This plate is the backbone of a small racing quadcopter; everything else is fixed to it. Datum: craft centre, x forward, y left, in mm.

- Below: four arms, 51° off the x axis, each bringing 9 N upward at 115 from the centre. A lower plate, 2 thick, lies under their roots and is clamped by the same screws. M3 screws come from below at (±15.25, ±15.25) and (±21.5, ±25.5). Boards and wires above leave little room for a spanner.
- Above: M3 pillars at (-72, ±9.5), (-30, ±15) and (35, 0), screwed from below.
- Video transmitter: M2 screws on a 20 square around (-53, 0).
- Camera side plates: 3 thick, inner faces 28 apart, rear edges at x = 34. Each has a slot 2.2 high from x = 38.9 to 49.1. Posts 28 long, farther forward, draw them together.
- A 10 diameter capacitor lies along x; a tie 2.5 wide and 1 thick holds it at x = -32.75.
- Dry, dusty use; low cost and mass; 1,000 a year.

The plate must clamp four arms, locate the camera plates and stay light and cheap. A 2 mm phenolic laminate does this, drilled and routed in one set-up.

Lobes follow each arm to 39.5 mm from the centre, which shortens the arm's free length to 75.5 mm. The eight arm-screw holes are 4.25 mm, for broaching nuts pressed in from above, so each screw needs one tool.

At the front, tabs 10 mm long and as thick as the sheet enter the camera plates' slots with 0.1 mm to spare at each end. Shoulders beside them stand at y = ±14.05. The posts end at ±14, so their screws pull the plates hard onto the shoulders. Holes of 1.5 mm at the tabs' roots clear the corners that a router leaves round.

Two 5 by 2 mm slots at y = ±6 pass the tie. Two long slots flank the transmitter.

The part in FreeCAD (millimetres):

```python
"""Main plate."""

import FreeCAD as App
import Part
from FreeCAD import Vector
from math import cos, radians, sin, tan

M2_CLEAR, M3_CLEAR = 2.2, 3.2
PRESS_NUT_HOLE = 4.25
ARM_ANGLE = 51.0  # from the long axis
CORNERS = [(-1, -1), (1, -1), (1, 1), (-1, 1)]  # rotors 1 to 4: rear right, front right, front left, rear left
MAIN_T = 2.0
CAGE_T = 3.0
STANDOFFS = [(-72, -9.5), (-72, 9.5), (-30, -15), (-30, 15), (35, 0)]
STACK_PITCH = 30.5  # the standard flight-stack pattern, M3
ARM_BOLT = (21.5, 25.5)
STACK_HOLES = [(sx * STACK_PITCH / 2, sy * STACK_PITCH / 2) for sx, sy in CORNERS]
ARM_BOLTS = [(sx * ARM_BOLT[0], sy * ARM_BOLT[1]) for sx, sy in CORNERS]
VTX_X, VTX_PITCH = -53.0, 20.0  # the standard 20 mm pattern, M2
VTX_HOLES = [(VTX_X + sx * VTX_PITCH / 2, sy * VTX_PITCH / 2) for sx, sy in CORNERS]
TAB_PLAY = 0.1  # a side, between a tab and its slot
RELIEF_D, RELIEF_IN = 1.5, 0.2  # holes in the inside corners beside the tabs: diameter, and distance of their centres from each edge
LOBE_END, LOBE_W, WAIST_Y = 39.5, 12.0, 20.0  # the plates' lobes over the arm roots
TAIL_X = -76.0
TAIL = [(-70.7, 3.6, 5), (TAIL_X, 6.6, 3), (TAIL_X, 12.8, 3.4)]  # x, y, corner radius
STRAP_W = 2.5
TIE_SLOT = (-51.0, 12.4, 17.5, 7.0)  # x, y, length, angle
CAGE_GAP = 28.0  # for a full-size camera
CAGE_REAR = 34.0
MAIN_NOSE = 54.0
SIDE_NIP = 0.05
MAIN_TAB = (39.0, 49.0)
EDGE = 0.3
CAN_D = 10.0
CAN_L = 12.5
CAN_X = -26.5
TIE_X = CAN_X - CAN_L / 2
TIE_W = 2.5
TIE_T = 1.0


def outline(corners):
    """A face through corners (x, y, radius), each rounded by its radius."""
    points = [Vector(x, y, 0) for x, y, radius in corners]
    bends = []  # start, middle and end of each corner's rounding
    for i, (x, y, radius) in enumerate(corners):
        point = points[i]
        back = (points[i - 1] - point).normalize()
        ahead = (points[(i + 1) % len(points)] - point).normalize()
        half_angle = back.getAngle(ahead) / 2
        inward = (back + ahead).normalize()
        bends.append((point + back * (radius / tan(half_angle)),
                      point + inward * (radius / sin(half_angle) - radius),
                      point + ahead * (radius / tan(half_angle))))
    edges = []
    for i, (start, middle, end) in enumerate(bends):
        edges.append(Part.LineSegment(bends[i - 1][2], start).toShape())
        if corners[i][2]:
            edges.append(Part.Arc(start, middle, end).toShape())
    return Part.Face(Part.Wire(edges))


def both_sides(half):
    """The corners of a left half, from tail to nose, completed by their mirror image."""
    return [(x, -y, radius) for x, y, radius in half] + half[::-1]


def turned(x, y, angle):
    return x * cos(radians(angle)) - y * sin(radians(angle)), x * sin(radians(angle)) + y * cos(radians(angle))


def lobe(side):
    """Corners of the plates' lobe over the front left arm root: side 1 is the flank toward the craft's side."""
    return (*turned(LOBE_END, side * LOBE_W / 2, ARM_ANGLE), 3)


WAIST_X = (WAIST_Y - LOBE_W / 2 / cos(radians(ARM_ANGLE))) / tan(radians(ARM_ANGLE))
LOBE_FLANK = [(WAIST_X, WAIST_Y, 6), lobe(1), lobe(-1)]
REAR_FLANK = [(-x, y, radius) for x, y, radius in LOBE_FLANK[::-1]]
SHOULDER_X = CAGE_REAR - TAB_PLAY
SHOULDER_Y = CAGE_GAP / 2 + SIDE_NIP
MAIN_RELIEFS = [(x + way * RELIEF_IN, side * (SHOULDER_Y + RELIEF_IN)) for side in (-1, 1) for x, way in ((SHOULDER_X, 1), (MAIN_TAB[0], -1), (MAIN_TAB[1], 1))]


def main_outline():
    outer = CAGE_GAP / 2 + CAGE_T
    front = [(27.4, outer, 4), (SHOULDER_X, outer, EDGE), (SHOULDER_X, SHOULDER_Y, 0), (MAIN_TAB[0], SHOULDER_Y, 0), (MAIN_TAB[0], outer, EDGE),
             (MAIN_TAB[1], outer, EDGE), (MAIN_TAB[1], SHOULDER_Y, 0), (MAIN_NOSE, SHOULDER_Y, 1)]
    return outline(both_sides(TAIL + [(-27.8, 18.6, 3)] + REAR_FLANK + LOBE_FLANK + front))


def slot(x, y, length, width, angle=0):
    """A cutter for a round-ended slot of this overall length, centred on x, y."""
    r = width / 2
    c = length / 2 - r
    wire = Part.Wire([
        Part.LineSegment(Vector(-c, -r, -1), Vector(c, -r, -1)).toShape(),
        Part.Arc(Vector(c, -r, -1), Vector(c + r, 0, -1), Vector(c, r, -1)).toShape(),
        Part.LineSegment(Vector(c, r, -1), Vector(-c, r, -1)).toShape(),
        Part.Arc(Vector(-c, r, -1), Vector(-c - r, 0, -1), Vector(-c, -r, -1)).toShape(),
    ])
    cutter = Part.Face(wire).extrude(Vector(0, 0, MAIN_T + 2))
    cutter.Placement = App.Placement(Vector(x, y, 0), App.Rotation(Vector(0, 0, 1), angle))
    return cutter


def holes(places, diameter):
    return [Part.makeCylinder(diameter / 2, MAIN_T + 2, Vector(x, y, -1)) for x, y in places]


plate = main_outline().extrude(Vector(0, 0, MAIN_T))

cutters = []
x, y, length, angle = TIE_SLOT
for side in (-1, 1):
    cutters.append(slot(TIE_X, side * (CAN_D / 2 + TIE_T), TIE_W + 0.5 + 2 * TIE_T, 2 * TIE_T))  # for the cable tie
    cutters.append(slot(x, side * y, length, STRAP_W, side * angle))
cutters += holes(STANDOFFS, M3_CLEAR)
cutters += holes(STACK_HOLES + ARM_BOLTS, PRESS_NUT_HOLE)
cutters += holes(MAIN_RELIEFS, RELIEF_D)
cutters += holes(VTX_HOLES, M2_CLEAR)

result = plate.cut(cutters)
Part.show(result)
```
